- Closes the front of a mower's welded chassis and carries its lift. 300 a year, outdoors.
- Datum: centreline, front face, top of the floor that it stands on.
- Side walls: inner faces 234 mm each side. Each is held by two M5 screws, 17 mm behind the front face, at heights 82 and 267.
- Two 40 mm square rails run to the front face, centred 219 mm each side, at heights 299 to 339. The wall ends level with their tops.
- Two lift cheeks stand on the front, inner faces 67 mm each side, heights 74 to 337. They push rearward with 3.5 kN at height 172. A cross rib backs the wall at height 131.
- The lift's levers, actuator and spring work and are fitted through the wall: keep 110 mm of width free between heights 75 and 300.
- Connectors: M20 at 143 left, height 219; M12 at 129 right and M28 at 200 right, both at height 266.

The wall has to pass a 3.5 kN push to the sides and still leave a large hole in its middle. I make it a shallow channel of 5 mm S235, laser-cut and bent: 468 mm wide, 339 high, with 36 mm flanges. The flanges stiffen the plate and lie against the side walls. Their M5 threads sit 17 mm back, so the holes clear the bend, which ends 10 mm behind the face.

The opening is 124 x 234 mm with 6 mm corners. Its edges stop 5 mm inside the cheeks, which leaves plate under the cheeks' welds. The top corners are notched 40 mm high for the rails, with 1 mm of play beside them. The M20 and M12 connectors screw into threads in the wall, drawn as plain 20 and 12 mm holes; the M28 passes a 28.5 mm hole and takes a nut behind. Two 9 mm holes stand above the opening. All of it comes from one flat blank with two bends, so there is no press tool to pay for.

The part in FreeCAD (millimetres):

```python
"""Front wall. x runs to the machine's left, y up from the turf and z forward from the front face; the top of the floor lies at y = 131."""

import FreeCAD as App
import Part
from FreeCAD import Vector

SIDES = (-1, 1)
PLATE, WALL_Y = 5, 234
FRONT_X = -201
FLOOR_Z = 126
RAIL_Z = 430
RAIL = 40
FRAME_Z = RAIL_Z + RAIL
FRONT_RAIL_Y = 219
WALL_SCREWS = [(-184, 213), (-184, 398)]
REEL_PLUG, EDGE_GLAND, CHARGE_SOCKET = (-143, 350), (129, 397), (200, 397)
BUSH_L = 14
BUSH_COLLAR = 6
CHANNEL_Y = 47
CHEEK_Y = CHANNEL_Y + BUSH_L + BUSH_COLLAR


def block(xs, ys, zs, radius=0, axis=Vector(0, 0, 1)):
    """A box between two values on each axis, its upper or upright edges along axis rounded by radius."""
    low = Vector(min(xs), min(ys), min(zs))
    box = Part.makeBox(*(abs(b - a) for a, b in (xs, ys, zs)), low)
    if not radius:
        return box
    edges = []
    for e in box.Edges:
        along = e.Vertexes[1].Point - e.Vertexes[0].Point
        if along.cross(axis).Length < 1e-6 and e.CenterOfMass.z > low.z + 1e-6:
            edges.append(e)
    return box.makeFillet(radius, edges)


# the sheet, bent back at both sides with an inside radius of PLATE
ys = (FLOOR_Z + PLATE, FRAME_Z)
leg = WALL_Y - PLATE
outside = block((-WALL_Y, WALL_Y), ys, (-36, 0), 2 * PLATE, Vector(0, 1, 0))
inside = block((-leg, leg), ys, (-36, -PLATE), PLATE, Vector(0, 1, 0))
wall = outside.cut(inside)

for side in SIDES:  # notches for the rails
    wall = wall.cut(block((side * (FRONT_RAIL_Y - RAIL / 2 - 1), side * 250), (RAIL_Z, FRAME_Z), (-40, 0)))
wall = wall.cut(block((-CHEEK_Y + 5, CHEEK_Y - 5), (200, 434), (-PLATE, 0), 6))
for (y, z), size in ((REEL_PLUG, 20), (EDGE_GLAND, 12), (CHARGE_SOCKET, 28.5), ((-50, 453), 9), ((50, 453), 9)):
    wall = wall.cut(Part.makeCylinder(size / 2, PLATE, Vector(-y, z, -PLATE)))
for x, z in WALL_SCREWS:
    start = Vector(-WALL_Y - 1, z, FRONT_X - x)
    wall = wall.cut(Part.makeCylinder(5 / 2, 2 * WALL_Y + 2, start, Vector(1, 0, 0)))

result = wall.removeSplitter()
Part.show(result)
```
